A toy figure's head should turn as its body bows. This piece carries the 25 g head and makes it turn. Heights are from the underside of the shoulder block, on the neck axis.

- The neck bearing is a bush of 3.1 mm bore, from 0 to +10.
- Above it sits a collar with a 1 mm cross pin at +13.35, by which the piece hangs.
- The head has a 3.1 mm socket that ends at +25.
- Below, a fixed plate lies from −43.8 to −45. It has a slot 3.3 mm wide, centred 12 mm ahead of the neck axis and slanted 18.5 degrees from fore-and-aft.

The body rocks 6 degrees each way about an axis 104 mm down, which moves the lower end up or down by about 1 mm in the slot. Torque stays under 2 N mm. 300 a year, put in from below.

One bent wire does the whole job: shaft, crank and follower. Bright 3 mm steel wire runs in the 3.1 mm bush and in the 3.3 mm slot as it comes, with no machining. The load is tiny, 2 / 12 = 0.17 N at the slot.

Two right-angle bends set the lower leg 12 mm forward. At a 4.5 mm bend radius they use 9 mm of that and leave 3 mm straight between them. The upper bend starts 0.3 mm below the block, so the wire is straight all through the bush.

The lower end reaches 2.5 mm below the plate. Rocking lifts it by 1 mm at most, so it never leaves the slot. The top ends at +24.5, just short of the socket's floor. The only drilled feature is the 1 mm hole for the collar's pin. The wire stays free of oil, because the head is glued to it.

CAD program (CadQuery, mm):

```python
"""Neck spindle. Its cranked end runs in the slanted slot of the fixed plate, so the head turns as the body bows.
The neck axis is z, the front is -y, and the underside of the shoulder block is at z = 197."""

import cadquery as cq

RISER_H = 54
HIP_Z = RISER_H + 39  # the axis about which the body rocks, along x at y = -5
CROSS_PIN_D = 1
WIRE_D = 3
WIRE_BEND_R = 4.5
BLOCK_Z = 197
BLOCK_T = 8
NECK_FLANGE_H = 2
HEAD_CRANK = 12
GUIDE_Z = 59
SPINDLE_TOP = 221.5
NECK_COLLAR_T = 1
NECK_PIN_Z = 2.3
BLOCK_TOP = BLOCK_Z + BLOCK_T

SPINDLE_KNEE = BLOCK_Z - WIRE_BEND_R - 0.3
NECK_Z = BLOCK_TOP + NECK_FLANGE_H + 0.05 + NECK_COLLAR_T

course = (
    cq.Workplane("YZ")
    .moveTo(0, SPINDLE_TOP)
    .lineTo(0, SPINDLE_KNEE + WIRE_BEND_R)
    .tangentArcPoint((-WIRE_BEND_R, SPINDLE_KNEE), relative=False)
    .lineTo(-HEAD_CRANK + WIRE_BEND_R, SPINDLE_KNEE)
    .tangentArcPoint((-HEAD_CRANK, SPINDLE_KNEE - WIRE_BEND_R), relative=False)
    .lineTo(-HEAD_CRANK, HIP_Z + GUIDE_Z - 2.5)
    .wire()
)

wire = cq.Workplane("XY", origin=(0, 0, SPINDLE_TOP)).circle(WIRE_D / 2).sweep(course)

pin_hole = (
    cq.Workplane("YZ", origin=(0, 0, NECK_Z + NECK_PIN_Z))
    .circle(CROSS_PIN_D / 2)
    .extrude((WIRE_D + 0.4) / 2, both=True)
)

result = wire.cut(pin_hole)
```
